The battery of a small flying car lies in a bay that opens downward, and the user changes it often. This part closes the bay and carries the cell. Datum: the middle of the bay's front wall at its mouth; y runs rearward, z up, in mm.

- Bay: 21 wide, 50 long, 10.4 deep. Two stops stand 2 mm in from the side walls at y 44.9 to 46.
- Cell: 20 × 43 × 9, 14.5 g, underside at z 0.8, from y 1.4 to 44.4. It warms up and needs air.
- A fixed bar crosses beyond each end wall, 11 long, from z 0 to 1.6. Their inner faces are at y -0.85 and 50.85. Above them it is free to z 4.1.
- Nothing may hang below z -5.
- It opens with a finger and no tool, at about 3 N, and is pushed shut with up to 10 N.
- 100,000 needed a year.

A loose screw or a separate spring would be lost, so the door holds itself with its own plastic. I mould it in PP, which stands repeated bending.

At the front a tab reaches 1.35 mm over the bar, and its heel bears on the bar's inner face against the latch's push. At the rear a U-shaped spring, 10 mm wide and 1.2 mm thick, rises 9.8 mm into the space behind the cell and comes down again to a finger tab. The long U keeps the opening force low; I estimate 3 N, to be tested. Its barb reaches nearly 1 mm over the rear bar. The barb's tip stands higher than its seat, because it dips as the latch bends.

The plate is 0.8 mm thick. Two ribs below it, 2.7 mm deep, carry the cell and stand on each side of the latch. Six slots let air in, and two notches clear the stops.

CAD program (OpenSCAD, mm):

```openscad
// Battery door, drawn where it sits in the car: the brief's datum lies at x 0, y -38, z 13.2 here, with the axes the same way round.

$fn = 96;
eps = 0.05;

SIDES = [1, -1];  // left, right
DRAFT = 0.6;
RIB = 0.8;
BAY_X = 10.5;
BAY_YS = [-38, 12];
BAY_Z = 13.2;
CATCH_Z = 14.8;
// frees at about 3 N
LATCH_W = 10;
LATCH_T = 1.2;
LATCH_TOP = 23;
LATCH_GAP = 2.1;
BARB = 1;
LATCH_Y = BAY_YS[1] + RIB - 0.1;  // the outer face of the latch's free leg
// the barb's flat seat, and its tip, which stands higher because it dips as the latch bends
SEAT_L = 0.6;
SEAT_Z = CATCH_Z + 0.2;
BARB_Z = CATCH_Z + 0.9;
// the tab's heel bears on the front bar against the latch's push
HEEL_Y = BAY_YS[0] - RIB + 0.15;
HEEL_Z = BAY_Z + RIB;
// two ribs carry the cell, and stand lower than the latch's finger tab
DOOR_RIB_X = 7.6;
DOOR_RIB_Z = 10.5;
TAB_Z = 11.3;
// a 902040 pouch cell, 3 longer with its protection board
CELL = [20, 43, 9];
CELL_AT = [0, -15.1, 14];
CELL_END = CELL_AT[1] + CELL[1] / 2;
CELL_STOP = CELL_END + 0.5;

front = BAY_YS[0];
rear = BAY_YS[1];

// The door's U spring, in y and z: up from the door, over a bevelled corner, and down to a finger tab, with a barb and its lead-in on the way.
free = rear - 0.15;
root = free - 2 * LATCH_T - LATCH_GAP;
inside = free - LATCH_T;
tip = rear + RIB + BARB;
latch = [
    [root - 0.1, BAY_Z],
    [root + 0.1, LATCH_TOP],
    [free - 0.9, LATCH_TOP],
    [free - 0.3, LATCH_TOP - 1],
    [free - 0.1, CATCH_Z + 2.4],
    [LATCH_Y, CATCH_Z + 2.3],
    [tip, BARB_Z + 0.3],
    [tip, BARB_Z],
    [LATCH_Y + SEAT_L, SEAT_Z],
    [LATCH_Y, SEAT_Z],
    [LATCH_Y - 0.05, TAB_Z],
    [inside + 0.6, TAB_Z],
    [inside - 0.05, CATCH_Z],
    [inside - 0.3, LATCH_TOP - LATCH_T],
    [root + LATCH_T + 0.1, LATCH_TOP - LATCH_T],
    [root + LATCH_T - 0.05, BAY_Z]
];
latch_root = latch[0][0];
latch_inner = latch[len(latch) - 1][0];

toe = front - RIB - 1.4;
tab = [
    [front + 0.15, BAY_Z],
    [HEEL_Y, HEEL_Z],
    [HEEL_Y, CATCH_Z + 0.05],
    [toe, CATCH_Z + 0.05],
    [toe, CATCH_Z + 0.7],
    [front - RIB, CATCH_Z + 1.15],
    [HEEL_Y + 1, CATCH_Z + 1.15],
    [front + 1.2, BAY_Z]
];

// sinks into the door right up to the door's rear edge
runner = [
    [front + 1.2, BAY_Z + 0.1],
    [front + 8, DOOR_RIB_Z],
    [rear + RIB, DOOR_RIB_Z],
    [rear + 2, BAY_Z],
    [rear - 0.15, BAY_Z],
    [rear - 0.25, BAY_Z + 0.1]
];

module rect(x0, x1, y0, y1) {
    translate([x0, y0]) square([x1 - x0, y1 - y0]);
}

// An outline in y and z, drawn along x.
module prism(points, start, end) {
    translate([start, 0, 0])
        rotate([90, 0, 90])
            linear_extrude(end - start) polygon(points);
}

// A rectangle at z0 whose sides lean in toward z1; "over" carries the same sides back past z0.
module tapered(x0, x1, y0, y1, z0, z1, over = 0) {
    inset = abs(z1 - z0) * tan(DRAFT);
    grow = over * tan(DRAFT);
    size = [x1 - x0, y1 - y0];
    near = [size[0] + 2 * grow, size[1] + 2 * grow];
    far = [size[0] - 2 * inset, size[1] - 2 * inset];
    translate([(x0 + x1) / 2, (y0 + y1) / 2, z0 - sign(z1 - z0) * over])
        rotate([z1 < z0 ? 180 : 0, 0, 0])
            linear_extrude(abs(z1 - z0) + over, scale = [far[0] / near[0], far[1] / near[1]])
                square(near, center = true);
}

// Left-hand features and their right-hand twins.
module both() {
    children();
    mirror([1, 0, 0]) children();
}

module slot(length, width) {
    hull()
        for (end = [-1, 1])
            translate([0, end * (length - width) / 2]) circle(d = width);
}

module spring() {
    intersection() {
        prism(latch, -LATCH_W, LATCH_W);
        tapered(-LATCH_W / 2, LATCH_W / 2, 0, 30, TAB_Z - 0.5, LATCH_TOP + 1);
    }
}

// the lengthwise ribs run out at the tab and stand on each side of the latch; a cross rib backs the latch's root
module ribs() {
    both()
        intersection() {
            tapered(DOOR_RIB_X - 0.45, DOOR_RIB_X + 0.45, front, rear + 3, BAY_Z, DOOR_RIB_Z - 1, eps);
            prism(runner, 0, BAY_X);
        }
    tapered(-DOOR_RIB_X, DOOR_RIB_X, latch_root + 0.1, latch_root + 1, BAY_Z, TAB_Z, eps);
}

module plate() {
    translate([0, 0, BAY_Z])
        linear_extrude(RIB)
            difference() {
                offset(r = 0.8) offset(delta = -0.8)
                    rect(0.2 - BAY_X, BAY_X - 0.2, front + 0.9, rear - 0.15);
                rect(-LATCH_W / 2 - 1.1, LATCH_W / 2 + 1.1, latch_inner, rear);
                // round the cell's stops
                for (side = SIDES)
                    translate([side * BAY_X, CELL_STOP + 0.55])
                        square([4.5, 2], center = true);
                // vents
                for (x = [-4.4, 0, 4.4], y = [-9, 9])
                    translate([x, CELL_AT[1] + y]) slot(16, 3.2);
            }
}

union() {
    plate();
    spring();
    prism(tab, -LATCH_W / 2, LATCH_W / 2);
    ribs();
}
```
